Design the base of the vertical module of a nanopositioning stage. Datum: centre of its underside, z up.

- Below: four M3-tapped pads, 5.6 x 8 with R2.5 corners, on 14 x 32 mm, tops at z = 0.5; they must square the module to 1.5 mrad.
- Inside: a lift flexure, 39 (x) x 22 mm. Its foot, 12 x 22, stands at z = 3 on two Ø2 dowels at y = ±8.5 and four M2.5 screws on 6.5 x 9. Its end blocks reach from z = 1.5 to 19.5 and move.
- Guide plate: M2 screws at (±15.5, ±21.25), seat at z = 18.
- Cover: 60 mm square like the whole module, from z = 13, M2.5 screws on 20 x 54 and 54 x 20.
- A 2.5 mm hex key passes down at the corners of a 50 mm square.
- Wiring: M5 glands in the +y face at x = ±5, z = 6; board screw M2 at y = 22.5, in the middle of a board 20.6 (x) x 6.6 mm with R4.8 outer corners, which the bay's walls must keep from turning; its tongue, 7.6 mm wide, reaches in to y = 12.9.

Load 30 N down, 10 N up, 5 N sideways; -20 to 80 °C; 300 a year.

Everything in the module is located from this piece, so I mill it from one block of 7075 and anodise it, leaving threads and screw seats bare for earthing.

The floor is 3 mm thick. Under the lift's end blocks it is sunk to z = 1, which leaves them 0.5 mm of air. The cavity clears the lift's sides by 1 mm and its square corners by 0.38 mm, and runs on toward +y as the wiring bay.

Two recesses in the underside, 0.5 mm deep, fit the outer walls of the pads with 0.02 mm a side: the pads' straight walls end 17.5 mm from the centre, and 0.02 / 17.5 is 1.1 mrad. The M3 heads sit on the floor, two in Ø6 wells on the -y side and two in the open wiring bay, all reached from above.

The walls stop at z = 13 for the cover, and only four corner posts rise to 18. Each has a lug, 4.5 mm wide, that brings the guide plate's screw inward to its place. Countersinks below keep the lift's screws out of the way of the module underneath. Corner holes with T-slots under them let the key through.

The model, in build123d:

```python
"""Z housing."""

from build123d import *

SIDE = 60
GAP = 0.5  # between what moves and what stands
CORNER_BREAK, EDGE_BREAK = 0.5, 0.2
POCKET_R = 2.5  # corners of milled pockets
MOUNT_PITCH, KEY_HOLE_D = 50, 6  # T-slots for ISO 4762 M3 screws
TEE_W, TEE_H, TEE_Z, STEM_W = 7.8, 3.2, 8, 3.5  # the tee's width, height and centre height, and the stem's width
PITCH = {2: 0.4, 2.5: 0.45, 3: 0.5, 5: 0.8}
CLEAR = {2: 2.4, 2.5: 2.9, 3: 3.4}
FLAT_HEAD = {2: (4.5, 1.3), 2.5: (5.6, 1.5)}
LEAF_LOW = GAP
JOIN_M = 3
JOIN_PITCH = (14, 32)
JOIN_WELL_D = 6
PAD_W = 5.6
PAD_L = 8
REGISTER_PLAY = 0.02  # the pads of the module below enter this underside and square it to 1.1 mrad
FLOOR = 3
BAY_X = -26
BAY_W = 21
BAY_R = 5
BOARD_X = -22.5
BOARD_M = 2
GLAND_M = 5
GLAND_PITCH = 10
GLAND_Z = 6
BAY_WALL = SIDE / 2 + BAY_X
HOUSING_H, POST, POST_H = 13, 11, 5
LUG_X, LUG_W, LUG_R = 15.5, 4.5, 2.2  # each post has a lug for the guide plate
LUG_Y = SIDE / 2 - POST + LUG_W / 2
Z_M = 2.5
COVER_PITCH = (20, 54)
COVER_THREAD = 6.5
LIFT_L, LIFT_W, LIFT_H, LIFT_END_H = 39, 22, HOUSING_H + POST_H - FLOOR, 18
LIFT_ROOM, PEDESTAL_L, FLOOR_PITCH = 1, 16, (6.5, 9)
LIFT_Z = FLOOR + LIFT_H / 2
PIT_Z = LIFT_Z - LIFT_END_H / 2 - GAP  # the floor under the end blocks
DOWEL_PITCH = 17
DOWEL_SLIP = 2.03
GUIDE_M, GUIDE_THREAD = 2, 6.5
UP = (Align.CENTER, Align.CENTER, Align.MIN)


def level(z):
    return Plane.XY.offset(z)


def drill_depth(m, thread):
    return thread + 3 * PITCH[m]


def blind_thread(m, thread):
    Hole(m / 2, thread)
    Hole((m - PITCH[m]) / 2, drill_depth(m, thread))


def square_outline(side):
    with BuildSketch() as outline:
        Rectangle(side, side)
        chamfer(outline.vertices(), CORNER_BREAK)
    return outline.sketch


def module_block(height, broken):
    """The square block of a module, with its edges broken at the heights given."""
    with BuildPart() as block:
        extrude(square_outline(SIDE), height)
        chamfer([e for e in block.edges() if round(e.center().Z, 3) in broken], EDGE_BREAK)
    return block.part


def mounting_slots(height):
    """Four T-slots, open to the side and the underside, each under a hole for the key."""
    reach = SIDE - MOUNT_PITCH
    with BuildPart() as slots:
        with BuildSketch():
            with GridLocations(MOUNT_PITCH, SIDE, 2, 2):
                SlotCenterToCenter(reach, STEM_W, rotation=90)
        extrude(amount=TEE_Z)
        with BuildSketch(Plane.XZ.offset(SIDE / 2), Plane.XZ.offset(-SIDE / 2)):
            with Locations((0, TEE_Z)), GridLocations(MOUNT_PITCH, 0, 2, 1):
                SlotOverall(TEE_W, TEE_H)
        extrude(amount=reach / 2, both=True)
        with Locations(level(TEE_Z - TEE_H / 2)), GridLocations(MOUNT_PITCH, MOUNT_PITCH, 2, 2):
            Cylinder(KEY_HOLE_D / 2, height, align=UP)
    return slots.part


def bay_threads():
    """Threads for the two cable glands and the board's earthing screw."""
    with BuildPart() as threads:
        with BuildSketch(Plane.YZ.offset(-SIDE / 2)):
            with Locations((0, GLAND_Z)), GridLocations(GLAND_PITCH, 0, 2, 1):
                Circle(GLAND_M / 2)
        extrude(amount=BAY_WALL + BAY_R)
        with Locations((BOARD_X, 0)):
            Cylinder(BOARD_M / 2, FLOOR, align=UP)
    return threads.part


def register_outlines():
    """Two recesses whose outer walls fit round the four pads of the module below."""
    with BuildSketch() as outlines:
        with GridLocations(0, JOIN_PITCH[1] - GAP, 1, 2):
            RectangleRounded(JOIN_PITCH[0] + PAD_W + 2 * REGISTER_PLAY, PAD_L + GAP + 2 * REGISTER_PLAY, POCKET_R)
    return outlines.sketch


def quadrants(points):
    """The points of one quadrant, and their three mirror images, in order round the middle."""
    return [[(su * u, sv * v) for u, v in points[::su * sv]] for su, sv in ((1, 1), (-1, 1), (-1, -1), (1, -1))]


def post_outlines(play=0):
    """The four corner posts with their lugs; they run out past the module's sides."""
    inner, outer = SIDE / 2 - POST - play, SIDE / 2 + POCKET_R
    tip, back = LUG_X - LUG_W / 2 - play, LUG_Y + LUG_W / 2 + play
    with BuildSketch() as outlines:
        for corners in quadrants([(tip, inner), (outer, inner), (outer, outer), (inner, outer), (inner, back), (tip, back)]):
            Polygon(*corners, align=None)
        fillet(outlines.vertices(), LUG_R)
    return outlines.sketch


def lug_places():
    return GridLocations(2 * LUG_X, 2 * LUG_Y, 2, 2)


def dowel_places():
    return GridLocations(0, DOWEL_PITCH, 1, 2)


def cavity_outline():
    """Room for the lift flexure along x, and behind it for the wiring."""
    with BuildSketch() as outline:
        Rectangle(LIFT_L + 2 * LIFT_ROOM, LIFT_W + 2 * LIFT_ROOM)
        Rectangle(BAY_W, -BAY_X, align=(Align.CENTER, Align.MIN))
        fillet(outline.vertices().sort_by(Axis.Y)[:-2], POCKET_R)
        fillet(outline.vertices().sort_by(Axis.Y)[-2:], BAY_R)
    return outline.sketch


def pit_outlines():
    length = (LIFT_L - PEDESTAL_L) / 2 + LIFT_ROOM
    with BuildSketch() as outlines:
        with GridLocations(PEDESTAL_L + length, 0, 2, 1):
            RectangleRounded(length, LIFT_W + 2 * LIFT_ROOM, POCKET_R)
    return outlines.sketch


def cover_screw_places():
    return [*GridLocations(*COVER_PITCH, 2, 2), *GridLocations(*COVER_PITCH[::-1], 2, 2)]


screws, top = cover_screw_places(), HOUSING_H + POST_H
with BuildPart() as housing:
    add(module_block(top, (0,)))
    with BuildSketch(level(HOUSING_H)):
        Rectangle(SIDE, SIDE)
        add(post_outlines(), mode=Mode.SUBTRACT)
    extrude(amount=POST_H, mode=Mode.SUBTRACT)
    add(mounting_slots(top), mode=Mode.SUBTRACT)
    for outline, floor, height in ((cavity_outline(), FLOOR, top), (pit_outlines(), PIT_Z, top), (register_outlines(), 0, LEAF_LOW)):
        with BuildSketch(level(floor)):
            add(outline)
        extrude(amount=height, mode=Mode.SUBTRACT)
    with Locations(level(top)), lug_places():
        blind_thread(GUIDE_M, GUIDE_THREAD)
    with dowel_places():
        Hole(DOWEL_SLIP / 2)
    add(bay_threads(), rotation=(0, 0, -90), mode=Mode.SUBTRACT)
    with Locations(level(HOUSING_H)):
        with Locations(*screws):
            blind_thread(Z_M, COVER_THREAD)
        with GridLocations(*JOIN_PITCH, 2, 2):
            CounterBoreHole(CLEAR[JOIN_M] / 2, JOIN_WELL_D / 2, HOUSING_H - FLOOR)
    with Locations(Rot(X=180)), GridLocations(*FLOOR_PITCH, 2, 2):
        CounterSinkHole(CLEAR[Z_M] / 2, FLAT_HEAD[Z_M][0] / 2, counter_sink_angle=90)

result = housing.part
```
